Between a robot's base and its waist motor stands a post. Its foot rests on an 8 mm deck with four 6.6 mm holes at ±12.7 mm from the axis in both directions, reached from below. The motor's flat rear face, 54 mm square, sits on the post's top, 206.15 mm above the deck. Two plates on opposite sides tie the motor down, each with M5 screws at ±12.7 mm from the axis, 38 and 67 mm below the top. A mirror bracket also needs M5 fixings on a third side, and a cable tie needs one below a plate, at heights set during assembly. The arm's worst moment at the foot is 50 N m, in any direction. Five a year are needed, for indoor use.

Fixings on several faces, some of them adjustable, point to T-slot profile. A 50.8 mm square section has two slots in each face, at ±12.7 mm, just where the plates' screws fall. Every M5 fixing then takes a sliding nut, and no side is drilled. The post is a sawn 206.15 mm length of 6063.

The section's four 5 mm ports line up with the deck's holes. I tap them M6, 15 mm deep, at the foot only, so M6 × 20 screws through the deck hold with 12 mm of thread.

At 50 N m the far pair of screws, 38.1 mm from the edge on which the post would tip, pulls with about 590 N each. That is well within an M6 screw's preload. The section modulus is about 9,000 mm³ square to a face and 6,600 mm³ across the corners, so bending gives at most some 7.6 N/mm².

The model, in CadQuery:

```python
"""Column."""

import math
import cadquery as cq

SHOULDER_HEIGHT = 373.15  # above the base


def grid(xs, ys):
    return [(x, y) for y in ys for x in xs]


def four(x, y, cx=0, cy=0):
    return grid((cx - x, cx + x), (cy - y, cy + y))


def turn(p, degrees):
    c, s = math.cos(math.radians(degrees)), math.sin(math.radians(degrees))
    return (p[0] * c - p[1] * s, p[0] * s + p[1] * c)


def all_round(quarter):
    return [turn(p, a) for a in (0, 90, 180, 270) for p in quarter]


BASE_HEIGHT = 127
DECK = 8
DECK_TOP = BASE_HEIGHT + DECK
H54_200_SIDE, H54_200_LENGTH = 54, 126
SADDLE_BASE = 6
SADDLE_DROP = H54_200_SIDE / 2 + SADDLE_BASE
WAIST_HORN = BASE_HEIGHT + SHOULDER_HEIGHT - SADDLE_DROP
COLUMN, COLUMN_SLOT, COLUMN_PORT, COLUMN_TAP = 50.8, 12.7, 5, 15  # 2 x 2 inch T-slot profile, 10 series
COLUMN_TOP = WAIST_HORN - H54_200_LENGTH
COLUMN_LENGTH, COLUMN_PORTS = COLUMN_TOP - DECK_TOP, four(COLUMN_SLOT, COLUMN_SLOT)
COLUMN_SECTION = all_round([(COLUMN / 2, COLUMN / 2)] + [(c + x, COLUMN / 2 - y) for c in (COLUMN_SLOT, -COLUMN_SLOT) for x, y in
                           ((3.3, 0), (3.3, 2.2), (7.2, 2.2), (7.2, 4), (3, 8.2), (-3, 8.2), (-7.2, 4), (-7.2, 2.2), (-3.3, 2.2), (-3.3, 0))])
COLUMN_VOID = all_round([(8.2, 8.2), (8.2, 15.6), (3.2, 20.6), (3.2, 23.2), (-3.2, 23.2), (-3.2, 20.6), (-8.2, 15.6)])


def make_column():
    return (
        cq.Workplane("XY")
        .polyline(COLUMN_SECTION).close()
        .polyline(COLUMN_VOID).close()
        .extrude(COLUMN_LENGTH)
        .edges("|Z and (>X or <X) and (>Y or <Y)").fillet(2)
        .faces("<Z").workplane(origin=(0, 0, 0))
        .pushPoints(COLUMN_PORTS)
        .cboreHole(COLUMN_PORT, 6, COLUMN_TAP)
    )


result = make_column()
```
